This is the front half of the skin round a painting robot's turret. It ties deck and side walls into a box and keeps clean air in and overspray out.

Datum: the shoulder axis, x forward, y up, widths from the middle plane. Two walls, between 115 and 135 on each side, end on a line drawn taut round radii 168 at (0, 0), 192 at (100, −264) and 87 at (205, −385). The skin lies on that line. It starts at x = 0 on top, where the rear half meets it, and ends at the deck's front edge, x = 205, y −480 to −460. Side rims close it at ±238; their outer edge stands 8 mm outside the line. The arm swings through a gap 230 wide, above a floor whose top is at y −208. A crash on the arm's stops puts 3.0 kN m into the turret. Fifty a year.

At 50 a year a rolled sheet needs no tool of its own, and S235 welds readily to the walls. The sheet is 8 mm, which brings its outside flush with the rims, so there is no ledge to gather paint.

The piece is one blank, 476 mm wide, from the top seam to the deck. Fewer seams mean fewer places for the clean air to escape. As an open half it can be brought on from the front, after walls and floor are in place.

The arm's gap is laser-cut in the flat, before rolling. It is 230 wide and leaves a 123 mm strip on each side, which passes over its wall and reaches the rim. Below the floor the sheet keeps its full width and closes the box. The gap's lower edge lies at the floor's top and is cut square to the sheet.

CAD program (CadQuery, mm):

```python
"""Turret shell."""

from math import acos, atan2, cos, degrees, hypot, radians, sin
import cadquery as cq


def polar(r, angle):
    return r * cos(radians(angle)), r * sin(radians(angle))


def shifted(points, x, y, turn=0):
    c, s = polar(1, turn)
    return [(x + u * c - v * s, y + u * s + v * c) for u, v in points]


PEAR = [(0, 0, 176), (-100, -264, 200), (-205, -385, 95), (205, -385, 95), (100, -264, 200)]
DECK_HALF = 205
SHELL_T = 8
SHELL_HALF = 238
SLOT_HALF = 115
SLOT_FLOOR = -208


def taut_outline(circles, grow=0):
    """The outline drawn taut round circles (x, y, r), anticlockwise; a negative r makes a hollow."""
    rounds = [(x, y, r + grow) for x, y, r in circles]
    lines = []
    for (px, py, r), (qx, qy, s) in zip(rounds, rounds[1:] + rounds[:1]):
        way = atan2(qy - py, qx - px) - acos((r - s) / hypot(qx - px, qy - py))
        lines.append(((px + r * cos(way), py + r * sin(way)), (qx + s * cos(way), qy + s * sin(way))))
    wire = cq.Workplane("XY").moveTo(*lines[0][0])
    for (_, b), (c, _) in zip(lines, lines[1:] + lines[:1]):
        wire = wire.lineTo(*b).tangentArcPoint(c, relative=False)
    return wire.close()


SILL = 90 - degrees(acos((SLOT_FLOOR - PEAR[4][1]) / (PEAR[4][2] - SHELL_T)))
FLOOR_HALF = PEAR[4][0] + polar(PEAR[4][2] - SHELL_T, SILL)[0]

side = (
    cq.Workplane("XY")
    .polyline([(0, 200), (0, -300), (DECK_HALF, -400), (DECK_HALF, -500), (320, -500), (320, 200)])
    .close()
    .extrude(SHELL_HALF, both=True)
)
slot = (
    cq.Workplane("XY")
    .polyline(shifted([(-20, 0), (20, 0), (20, 500), (-300, 500), (-300, 100)], FLOOR_HALF, SLOT_FLOOR, SILL))
    .close()
    .extrude(SLOT_HALF, both=True)
)

result = (
    taut_outline(PEAR)
    .extrude(SHELL_HALF, both=True)
    .cut(taut_outline(PEAR, -SHELL_T).extrude(SHELL_HALF, both=True))
    .intersect(side)
    .cut(slot)
)
```
